The left side of a robot's forearm is open, with a toothed belt running in it. Design the cover.

Datum: the forearm's mid-plane, with x along its axis from the elbow and y up. The joint face is 82 mm from the mid-plane. M4 threads are at (250, 122), (345, 120), (450, 97), (555, 72), (250, 5), (335, 31), (450, 9), (555, −28), (234, 46), (671, 18) and (674, 2). The pulleys turn at (362, 72) and (620, 0), are 42 mm across, and their screw heads reach 96.5 mm from the mid-plane.

The outside should carry on the forearm's rounded skin, from x = 228 to 680, and stay within 115 mm of the mid-plane, as the arm goes into narrow fixtures. It gets knocks, spatter and dust. Screw heads must not stand out. Weight counts here, far from the shoulder. 300 a year.

The doubly curved skin rules out bent sheet, and 300 a year doesn't pay for a die, so this is a sand casting in A356. The pattern gives the curve for nothing.

The crown rises to 106 mm from the mid-plane. With a 4 mm wall, its inside is at 102 mm and clears the pulley screws by about 5 mm. Four millimetres keeps the cover light and can still be poured over a length of some 450 mm. At the rear end, where the skin turns down to the joint, a hollow that starts just 4 mm inside the skin's end would thin the wall to about 2.8 mm. So it starts 1.5 mm further forward, which keeps about 4 mm there too.

Each of the eleven screws has a boss inside, 13 mm across at its narrow end, which widens with the 1.5° draft. An 8.5 mm recess from outside takes the head and leaves 2 mm of metal under it, so the heads end 88 mm from the mid-plane. With 6 mm under them they would reach 92 mm, which is too far for seven of the eight screws along the sides: at their outer edges the skin has already curved down to between 88.5 and 90.5 mm, so they would stand out by up to 3.5 mm. The screws are M4 × 12, and reach 10 mm into the forearm. Near the ends the skin curves down, so there the recesses are drawn out into slots that let the head and the key in.

The joint face is cast with 2 mm of stock and milled flat for sealant. The holes are drilled, and the cover is painted.

The part in CadQuery (millimetres):

```python
"""Left cover."""

import math
import cadquery as cq

DRAFT = 1.5
STOCK = 3
CLEARANCE = {3: 3.4, 4: 4.5, 5: 5.5, 6: 6.6, 8: 9, 10: 11, 12: 13.5, 16: 17.5}
FORE_HALF = 106
SEAM_Z = 82
FORK_END_R = 63
COVER_WALL = 4
COVER_SCREW_SEAT = 2  # the metal under the heads, which so end below the skin
COVER_REAR = 1.5  # the hollow starts so much further forward, as its rounding would thin the wall at the rear end
FORE_ROWS = [(222, -10, 136), (258, -12, 141), (300, 8, 139), (345, 18, 134), (400, 9, 124), (470, -12, 108), (560, -45, 86), (612, -61, 69), (684, -63, 63)]
FORE = [(*row, FORE_HALF) for row in FORE_ROWS]
FORE_POWER = 4.2
FORE_ENDS = dict(start=(16, "y"), end=(FORK_END_R, "z"))
COVER_END_SCREWS = {(234, 46): 180, (671, 18): 20, (674, 2): 0}  # each with the bearing toward which its notch opens
COVER_SCREWS = [(250, 122), (345, 120), (450, 97), (555, 72), (250, 5), (335, 31), (450, 9), (555, -28), *COVER_END_SCREWS]
COVER_NOTCH_D = 8.5


def section(x, y0, y1, z, slope):
    """The outline across X at x: y0 to y1 wide at height 0, -z to z high. Both halves lean in from the middle by slope, the draft."""
    y, half, edges = (y0 + y1) / 2, (y1 - y0) / 2, []
    lean = min(slope * z, 0.6 * half)
    for high in (z, -z):
        fine = []
        for k in range(401):
            t = k * math.pi / 400
            rise = abs(math.sin(t)) ** (2 / FORE_POWER) if 0 < k < 400 else 0
            across = math.copysign(abs(math.cos(t)) ** (2 / FORE_POWER), math.cos(t))
            fine.append((y + (half - lean * rise) * across, high * rise))
        run = [0]
        for a, b in zip(fine, fine[1:]):
            run.append(run[-1] + math.dist(a, b))
        points = [fine[0]]
        for k in range(1, 12):
            s = run[-1] * k / 12
            i = next(i for i in range(400) if run[i + 1] > s)
            f = (s - run[i]) / (run[i + 1] - run[i])
            points.append(tuple(a + (b - a) * f for a, b in zip(fine[i], fine[i + 1])))
        points.append(fine[-1])
        ways = [cq.Vector(0, -lean, way * high).normalized() * (run[-1] / 12) for way in (1, -1)]
        edges.append(cq.Edge.makeSpline([cq.Vector(x, *p) for p in points], tangents=ways, parameters=list(range(13)), scale=False))
    return cq.Wire.assembleEdges(edges)


def rounded(s, depth, how):
    """Rows that close the end s over depth: a barrel about "y" or "z" (which narrows at its tip, for draft)."""
    x, y0, y1, z = s
    y, out = (y0 + y1) / 2, []
    for f in (0.12, 0.2, 0.3, 0.4, 0.5, 0.6, 0.7, 0.8, 0.87, 0.93, 0.97, 0.99, 1):
        fy, fz = {"y": (1, f), "z": (f, 1 - (1 - f) ** 4 * 1.3)}[how]
        out.append((x + depth * (1 - math.sqrt(1 - f * f)), y + (y0 - y) * fy, y + (y1 - y) * fy, z * fz))
    return out


def even(rows):
    """Rows at even steps, on curves that pass through the given ones and never overshoot them: a loft through uneven sections bulges."""
    steps = [math.hypot(b[0] - a[0], max(abs(v - u) for u, v in zip(a[1:], b[1:]))) for a, b in zip(rows, rows[1:])]
    rates = [[(v - u) / h for u, v in zip(a, b)] for a, b, h in zip(rows, rows[1:], steps)]
    slopes = [rates[0], *([2 * p * q / (p + q) if p * q > 0 else 0 for p, q in zip(a, b)] for a, b in zip(rates, rates[1:])), rates[-1]]
    out, count = [], min(max(round(sum(steps) / 15), 20), 40)
    for i in range(count):
        s, k = i * sum(steps) / (count - 1), 0
        while k < len(steps) - 1 and s > steps[k]:
            s, k = s - steps[k], k + 1
        t, h = s / steps[k], steps[k]
        out.append(tuple(
            (1 + 2 * t) * (1 - t) ** 2 * a + t * (1 - t) ** 2 * h * p + t * t * (3 - 2 * t) * b + t * t * (t - 1) * h * q
            for a, b, p, q in zip(rows[k], rows[k + 1], slopes[k], slopes[k + 1])
        ))
    return out


def body(rows, start, end, wall=0):
    """A smooth solid along X through rows (x, y0, y1, z), closed inside the first and last x by start and end: (depth, "y" or "z").
    With wall: the room inside."""
    if wall:
        near = [(rows[max(k - 1, 0)], rows[min(k + 1, len(rows) - 1)]) for k in range(len(rows))]
        inset = [[wall * math.hypot(1, (b[i] - a[i]) / (b[0] - a[0])) for i in (1, 2, 3)] for a, b in near]
        rows = [(x, y0 + i, y1 - j, z - k) for (x, y0, y1, z), (i, j, k) in zip(rows, inset)]
    first = (rows[0][0] + wall, *rows[0][1:])
    last = (rows[-1][0] - wall, *rows[-1][1:])
    rows = even(rounded(first, start[0] - wall, start[1]) + rows[1:-1] + rounded(last, wall - end[0], end[1])[::-1])
    near = [(rows[max(k - 1, 0)], rows[min(k + 1, len(rows) - 1)]) for k in range(len(rows))]
    steep = [min(math.hypot(1, max(abs(b[1] - a[1]), abs(b[2] - a[2])) / (b[0] - a[0])), 4) for a, b in near]
    wires = [section(*r, math.tan(math.radians(DRAFT)) * s) for r, s in zip(rows, steep)]
    return cq.Workplane(obj=cq.Solid.makeLoft(wires))


# The right cover's crown
crown = cq.Workplane("XY", origin=(0, 0, SEAM_Z)).box(2000, 2000, 100, centered=(True, True, False))
cover_skin = body(FORE, **FORE_ENDS).intersect(crown)

# Its hollow, with a boss for each screw
boss_z = SEAM_Z - 2 * STOCK
boss_h = FORE_HALF - boss_z
boss = cq.Solid.makeCone(6.5, 6.5 + boss_h * math.tan(math.radians(DRAFT)), boss_h)
bosses = (
    cq.Workplane("XY", origin=(0, 0, boss_z))
    .pushPoints(COVER_SCREWS)
    .eachpoint(lambda loc: boss.moved(loc), useLocalCoordinates=True)
)
cover_room = body([(FORE[0][0] + COVER_REAR, *FORE[0][1:]), *FORE[1:]], wall=COVER_WALL, **FORE_ENDS).cut(bosses)

right_cover = cover_skin.cut(cover_room)

# Notches for the screw heads
notch_z = SEAM_Z + COVER_SCREW_SEAT
notch_h = FORE_HALF - SEAM_Z
for at, angle in COVER_END_SCREWS.items():
    notch = (
        cq.Workplane("XY", origin=(*at, notch_z))
        .transformed(rotate=(0, 0, angle))
        .center(4, 0)
        .slot2D(8 + COVER_NOTCH_D, COVER_NOTCH_D)
        .extrude(notch_h)
    )
    right_cover = right_cover.cut(notch)
right_cover = right_cover.cut(
    cq.Workplane("XY", origin=(0, 0, notch_z))
    .pushPoints(COVER_SCREWS[:-len(COVER_END_SCREWS)])
    .circle(COVER_NOTCH_D / 2)
    .extrude(notch_h)
)

# Clearance holes
right_cover = right_cover.cut(
    cq.Workplane("XY", origin=(0, 0, SEAM_Z))
    .pushPoints(COVER_SCREWS)
    .circle(CLEARANCE[4] / 2)
    .extrude(FORE_HALF - SEAM_Z)
)

result = right_cover.mirror("XY")
```
